- Lets a user turn a burette's selector plug between "dose" and "return", and stops it at both.
- Datum: the block's flat face, square to the plug's axis; outward positive.
- Shaft: 6 mm, 4.5 mm across its flat, ending at 12 mm. The flat faces up for dosing and to the rear for return.
- Block: two arc grooves in the face, centred at top and bottom. Mean radius 7.25 mm, 1.98 mm wide, 3.5 mm deep, 117° between the centres of their round ends.
- Room: a recess 17 mm across; the housing's surface lies 6 mm out.
- A spring seats the plug, which moves outward by up to 0.6 mm as it wears.
- Turning takes up to 0.13 N m.
- Splashes of acid, alkali, ethanol; 10 to 30 °C.
- Quantity: 2,000 a year.

The knob must also be the stop, so two lugs grow from its rim into the block's grooves. Each spans 30° between the centres of its ends, which leaves exactly 90° of turn. The plug's friction takes up the 0.13 N m of turning, and the lugs take what the hand adds at a stop. For a hard twist of, say, 0.5 N m that is 500 / (2 × 7.25) = 34 N each, which bends a lug's root with about 10 MPa, a third of PP's yield stress.

- **Lugs.** They are 1.6 mm thick and continue the 1.8 mm wall of the rim, so the force runs straight into it. They are 3.3 mm long.
- **Wear.** The knob is pressed on with its rim 0.3 mm off the block, so that it doesn't rub. The lugs then reach 3 mm into the grooves, and still 2.4 mm once wear has moved the plug out by 0.6 mm.
- **Grip on the shaft.** The innermost 3 mm of the bore is tight by 0.1 mm. From there the bore widens at 0.6°, so the grip fades out over another 4.8 mm, and only the outer 2.7 mm slides on easily.
- **Size.** At 16.4 mm it turns freely in the recess. Its 14 mm height leaves 8.3 mm outside the housing for the fingers.
- **Making.** PP bears the splashes. It is injection-moulded as a hollow cup with a central hub, which avoids a thick core that would sink.

CAD program (build123d, mm):

```python
"""Selector knob; z is outward from its rim, which lies 0.3 mm out from the block's face. When dosing, +y is up and +x to the rear."""

from math import cos, radians, sin, tan
from build123d import *

WALL, DRAFT, ROOT = 2, 1, 0.6  # mouldings: wall, draft and inside radius
GRIP = 0.1
STOP_R = 7.25
STOP_DEEP = 3.5
LUG_W = 1.6
LUG_ARC = 30
SELECTOR_TURN = 90
DIAL_D = 16.4
DIAL_L = 14
D_SHAFT, D_FLAT = 6, 4.5  # the shaft's diameter and its size across the flat


def revolved(*points):
    """The solid that an outline of (r, z) sweeps about z."""
    with BuildPart() as solid:
        with BuildSketch(Plane.XZ):
            Polygon(*points, align=None)
        revolve(axis=Axis.Z)
    return solid.part


def turned(contour):
    return revolved((0, contour[0][1]), *contour, (0, contour[-1][1]))


def post(d, start, end, draft=DRAFT):
    """A round boss or cored hole along z that narrows from start to end."""
    return turned([(d / 2, start), (d / 2 - abs(end - start) * tan(radians(draft)), end)])


def eased(solid, r, end=-1):
    """The solid with its top edges rounded, or its bottom ones for end = 0."""
    return solid.fillet(r, solid.edges().group_by(Axis.Z)[end])


def stop_arcs(start, end):
    """Ends and middle of two opposite arcs about the selector's axis, as (x, y); the angles are from +y toward +x."""
    return [[(side * STOP_R * sin(radians(a)), side * STOP_R * cos(radians(a))) for a in (start, (start + end) / 2, end)] for side in (1, -1)]


def knob(d, height, hub_from, edge):
    """A hollow knob whose hub grips a flatted 6 mm shaft."""
    with BuildPart() as cup:
        add(post(d, 0, height))
        fillet(cup.edges().group_by(Axis.Z)[-1], edge)
        add(eased(post(d - 2 * WALL + 0.4, 0, height - WALL), ROOT), mode=Mode.SUBTRACT)
        add(post(D_SHAFT + 3, height - WALL, hub_from))
        with BuildSketch(Plane.XY.offset(height - WALL - 3)) as seat:
            Circle((D_SHAFT - GRIP) / 2)
            with Locations((0, D_FLAT - GRIP / 4)):
                Rectangle(D_SHAFT, D_SHAFT, mode=Mode.SUBTRACT)
        extrude(amount=3, mode=Mode.SUBTRACT)
        extrude(seat.sketch, amount=height - WALL - 3, dir=(0, 0, -1), taper=-0.6, mode=Mode.SUBTRACT)
    return cup.part


with BuildPart() as dial:
    add(knob(DIAL_D, DIAL_L, 1.5, 1.5))
    with BuildSketch():  # the stop lugs
        for arc in stop_arcs(-(SELECTOR_TURN + LUG_ARC) / 2, (LUG_ARC - SELECTOR_TURN) / 2):
            SlotArc(Edge.make_three_point_arc(*arc), LUG_W)
    extrude(amount=STOP_DEEP - 0.2, dir=(0, 0, -1), taper=0.6)

result = dial.part
```
